This piece closes one end of a gas purifier's tube and narrows it to a threaded neck. We need 6,000 a year.

Take the seam with the tube as datum. The tube there is 6061-T6 aluminium, 60.3 mm outside and 54.7 mm inside, faced square. The joint is permanent, and an outside clamp must be able to line it up. At the other end, no more than 75 mm out, a brass fitting with an ISO 7-1 R 1/4 taper thread screws 7.5 mm into your end face. Sorbent grains of 1 mm are poured in through that opening before the fitting goes on.

Inside is dry gas at 17 bar, with no burst allowed at 68 bar. Leave no pockets where moisture could stay.

The tube decides the material: 6061-T6, welded to its like. Each piece is turned from a bar slug. Seam face, skirt and bowl are cut in one chucking so that they run true to each other; dome, neck and thread follow.

A 10 mm straight skirt has the tube's bore and 2.8 mm wall, for a flush butt weld and a grip for chuck and clamp. The dome keeps that wall. At 68 bar the skirt carries 6.8 × 60.3 / (2 × 2.8) = 73 MPa and the dome half that, without the bending of a flat end. The weld's heat softens the skirt from T6 to a tensile strength of about 165 MPa, still 2.3 times the load.

A drill-point cone leads from 25 mm in the dome to a 13 mm throat, so grains run through and no ledge faces them. The throat also clears the roots of the Rc 1/4 thread, which is 11 mm deep to give the fitting room. The 20 mm neck leaves 3.4 mm of metal around the thread, and an 8 mm radius blends it into the dome. The neck face is 59 mm from the seam.

The model, in FreeCAD:

```python
"""Shoulder. The origin is the dome's centre: the seam lies at z = -10, and +Z points out through the neck."""

import FreeCAD as App
import Part
from FreeCAD import Vector
from math import atan2, cos, radians, sin, sqrt, tan

BODY_D = 60.3  # fits wall clips for 2 to 2.5 in
TUBE_L = 270
TUBE_WALL = 2.8  # 18 MPa of hoop stress at 17 bar
BORE_D = BODY_D - 2 * TUBE_WALL
SHOULDER_L = 49  # dome's centre to neck face
SKIRT_L = 10  # dome's centre to seam, for the chuck and the welder's line-up clamp
FUNNEL_D = 25  # a drill's cone leads from the dome into the neck
NECK_D = 20
NECK_BLEND = 8
NECK_CHAMFER = 0.5
PIPE_D = 13.16  # at the gauge plane, which in the neck is its face
PIPE_TAPER = 1 / 16
THROAT_D = 13  # behind the neck's thread, clear of its roots
PIPE_TAPPED = 11
DRILL_POINT = 118
DOME_X = TUBE_L / 2 + SKIRT_L


def pipe_major(past_gauge):
    """The pipe thread's major diameter, so far from its gauge plane toward the large end."""
    return PIPE_D + PIPE_TAPER * past_gauge


def revolved(edges):
    """The solid that a closed profile in the XZ plane sweeps around the Z axis."""
    face = Part.Face(Part.Wire(edges))
    return face.revolve(Vector(0, 0, 0), Vector(0, 0, 1), 360)


def end_room(z0, z1):
    """The inside of tube, dome, funnel and neck between two heights above the dome's centre."""
    funnel_z = sqrt(BORE_D ** 2 - FUNNEL_D ** 2) / 2
    throat_z = funnel_z + (FUNNEL_D - THROAT_D) / 2 / tan(radians(DRILL_POINT / 2))
    thread_z = SHOULDER_L - PIPE_TAPPED
    half = atan2(funnel_z, FUNNEL_D / 2) / 2
    points = [Vector(x, 0, z) for x, z in (
        (BORE_D / 2, 0), (BORE_D / 2, -DOME_X), (0, -DOME_X), (0, SHOULDER_L), (PIPE_D / 2, SHOULDER_L),
        (pipe_major(-PIPE_TAPPED) / 2, thread_z), (THROAT_D / 2, thread_z), (THROAT_D / 2, throat_z), (FUNNEL_D / 2, funnel_z))]
    dome = Part.Arc(points[-1], Vector(BORE_D / 2 * cos(half), 0, BORE_D / 2 * sin(half)), points[0]).toShape()
    room = revolved(Part.makePolygon(points).Edges + [dome])
    return room.common(Part.makeCylinder(BODY_D / 2, z1 - z0, Vector(0, 0, z0)))


# the blend touches both the neck and the dome
blend_x = NECK_D / 2 + NECK_BLEND
blend_z = sqrt((BODY_D / 2 + NECK_BLEND) ** 2 - blend_x ** 2)
angle = atan2(blend_z, blend_x)
dome_end = Vector(BODY_D / 2 * cos(angle), 0, BODY_D / 2 * sin(angle))
dome_mid = Vector(BODY_D / 2 * cos(angle / 2), 0, BODY_D / 2 * sin(angle / 2))
blend_mid = Vector(blend_x - NECK_BLEND * cos(angle / 2), 0, blend_z - NECK_BLEND * sin(angle / 2))

points = [Vector(x, 0, z) for x, z in (
    (NECK_D / 2, blend_z), (NECK_D / 2, SHOULDER_L), (0, SHOULDER_L),
    (0, -SKIRT_L), (BODY_D / 2, -SKIRT_L), (BODY_D / 2, 0))]
section = Part.makePolygon(points).Edges + [
    Part.Arc(points[-1], dome_mid, dome_end).toShape(),
    Part.Arc(dome_end, blend_mid, points[0]).toShape(),
]
shoulder = revolved(section).cut(end_room(-SKIRT_L, SHOULDER_L)).removeSplitter()
neck_edges = [e for e in shoulder.Edges if e.CenterOfMass.z > SHOULDER_L - 0.01]
shoulder = shoulder.makeChamfer(NECK_CHAMFER, neck_edges)

result = shoulder
Part.show(result)
```
